This beam is the bridge of a slide stainer's arm. A guide block carries its rear and a roller leg its front; the tower runs along it.

Datum: the block's top centre; x forward, y right, z up.
- Block: four M3 threads on a 20 mm square.
- Drive belt's clamp: rear end, x −18; M3 at y ±17, z 9.
- Leg: front end, x 476; M4 at y ±18.
- Tower's rail, 12 mm wide, on top at y −20; M3 at x 193, 293, 393; M5 end stops at x 179, 407, y −30.
- Tower's belt: M5 idler stud at x 434, y 8; motor, 42 mm wide, also at y 8, its bracket on M4 at x 110, y −2 and 22.
- Cable-chain brackets: M4 at x 48, y 3 and 19; x 309 and 325, y 14.
- Cable clips: M4 at x 60, y −14; x 240, y 16.
- Tower's sensor: M3 at x 178, y −10 and −2.
- Sheet covers: M3 in both long edges.

The tower weighs 2 kg, its rack 3 N. Solvent vapour; 400 a year.

Nearly everything here is a flat seat or a thread, so a sawn length of 70 x 15 mm flat bar does the job with drilling and tapping only. It is 494 mm long, from the belt clamp to the leg.

The width comes from what lies side by side on top. The heads of the rail's M5 stops reach to y −34 and the motor to y 29, and the bar covers −35 to 35.

The thickness comes from the threads in the edges and ends: the leg's M4 holes keep 5.5 mm of metal above and below. Stiffness then follows. With 23 N at mid-span the sag is 23 × 476³ / (48 × 69,000 × 19,700) = 0.04 mm.

Aluminium 6061-T6 keeps the moving beam at 1.4 kg, where steel would be about 4 kg. It is anodised against the vapour. The rail's holes are blind, and the guide block's four screws go through from above.

The part in FreeCAD (millimetres):

```python
"""Bridge beam, in the machine's coordinates: the brief's datum is at (60, 219, 304), with the same axes."""

import FreeCAD as App
import Part
from FreeCAD import Vector

CHASSIS_T = 2
SHELF_Z = 291
SENSOR_HOLES = [(0, -4), (0, 4)]
CLIP_T = 2.4
TOWER_X = 414
BRIDGE_X = (42, 536)
BRIDGE_Y = (184, 254)
BEAM_Z = (304, 319)
BRIDGE_MID = 219
X_RAIL = 60
Y_RAIL = 199
TRAVEL = (-148, 26)
RAIL_HOLES = (-161, -61, 39)
BLOCK_LONG, BLOCK_HIGH, BLOCK_HOLES = 45.4, 13, [(x, y) for x in (-10, 10) for y in (-10, 10)]  # MGN12H
BELT_OFF = 18
BELT_R = 10
CLAMP_HOLES = [(-17, 9), (17, 9)]
WHEELS = (-202, 80)  # pulley and idler, along x from TOWER_X
Y_ANCHOR = (383, 248)
POST_Y = 230
X, Y, Z = Vector(1, 0, 0), Vector(0, 1, 0), Vector(0, 0, 1)

TOP = BEAM_Z[1]
rail_ends = (TRAVEL[0] - BLOCK_LONG / 2, TRAVEL[1] + BLOCK_LONG / 2)
idler = Vector(TOWER_X + WHEELS[1], Y_RAIL + BELT_OFF + BELT_R, BEAM_Z[0])
CLEARANCE, THREAD_PITCH = {3: 3.4}, {3: 0.5, 4: 0.7, 5: 0.8}

# Each row: screw, whether it passes through the beam, its way, and where its head sits
SCREWS = {
    "beam": ("Cap screw M3x18", True, -Z, [(X_RAIL + x, BRIDGE_MID + y, TOP) for x, y in BLOCK_HOLES]),
    "chain post": ("Screw M4x10", False, -Z, [(108, POST_Y + y, TOP + CHASSIS_T) for y in (-8, 8)]),
    "chain anchor": ("Screw M4x10", False, -Z, [(Y_ANCHOR[0] + x, Y_ANCHOR[1] - 15, TOP + CHASSIS_T) for x in (-14, 2)]),
    "motor bracket": ("Screw M4x12", False, -Z, [(170, y, TOP + 2) for y in (217, 241)]),
    "leg": ("Screw M4x25", False, -X, [(549, BRIDGE_MID + y, 311.5) for y in (-18, 18)]),
    "bridge cover": ("Screw M3x6", False, -Y, [(x, BRIDGE_Y[1] + 1, 311.5) for x in (200, 360, 520)]),
    "bridge strip": ("Screw M3x6", False, Y, [(x, BRIDGE_Y[0] - 1, 313) for x in (180, 528)]),
    "anchor clip": ("Screw M4x10", False, -Z, [(300, 235, TOP + CLIP_T)]),
    "bridge clip": ("Screw M4x10", False, -Z, [(120, 205, TOP + CLIP_T)]),
    "Y rail": ("Cap screw M3x10", False, -Z, [(TOWER_X + x, Y_RAIL, TOP + 3.5) for x in RAIL_HOLES]),
    "Y stops": ("Cap screw M5x8", False, -Z,
                [(TOWER_X + x, Y_RAIL - 10, TOP) for x in (rail_ends[0] - 4.25, rail_ends[1] + 4.25)]),
    "Y sensor": ("Screw M3x14", False, -Z,
                 [(TOWER_X + rail_ends[0] - 5 + x, Y_RAIL + 14 + y, TOP + 8) for x, y in SENSOR_HOLES]),
    "X clamp": ("Screw M3x10", False, X,
                [(X_RAIL - BELT_OFF - 5, BRIDGE_MID + y, SHELF_Z + BLOCK_HIGH + z) for y, z in CLAMP_HOLES]),
}


def screw_size(kind):
    return [float(v) for v in kind.split()[-1].lstrip("M").split("x")]


def tapped_hole(d, long, spot, way):
    """A threaded length, then the core drilled 2 deeper, with a conical tip."""
    core, deep = (d - THREAD_PITCH[d]) / 2, long + 1.5
    thread = Part.makeCylinder(d / 2, deep, spot, way)
    drill = Part.makeCylinder(core, 2, spot + way * deep, way)
    tip = Part.makeCone(core, 0, 0.6 * core, spot + way * (deep + 2), way)
    return thread.fuse(drill).fuse(tip)


def screw_holes():
    """The clearance and tapped holes that the screws ask of the beam."""
    holes = []
    for kind, through, way, spots in SCREWS.values():
        d, long = screw_size(kind)
        for spot in spots:
            if through:
                holes.append(Part.makeCylinder(CLEARANCE[d] / 2, long, Vector(*spot), way))
            else:
                holes.append(tapped_hole(d, long, Vector(*spot), way))
    return holes


piece = Part.makeBox(BRIDGE_X[1] - BRIDGE_X[0], BRIDGE_Y[1] - BRIDGE_Y[0], BEAM_Z[1] - BEAM_Z[0],
                     Vector(BRIDGE_X[0], BRIDGE_Y[0], BEAM_Z[0]))
piece = piece.cut(Part.makeCylinder(5 / 2, BEAM_Z[1] - BEAM_Z[0], idler))
for hole in screw_holes():
    piece = piece.cut(hole)

result = piece
Part.show(result)
```
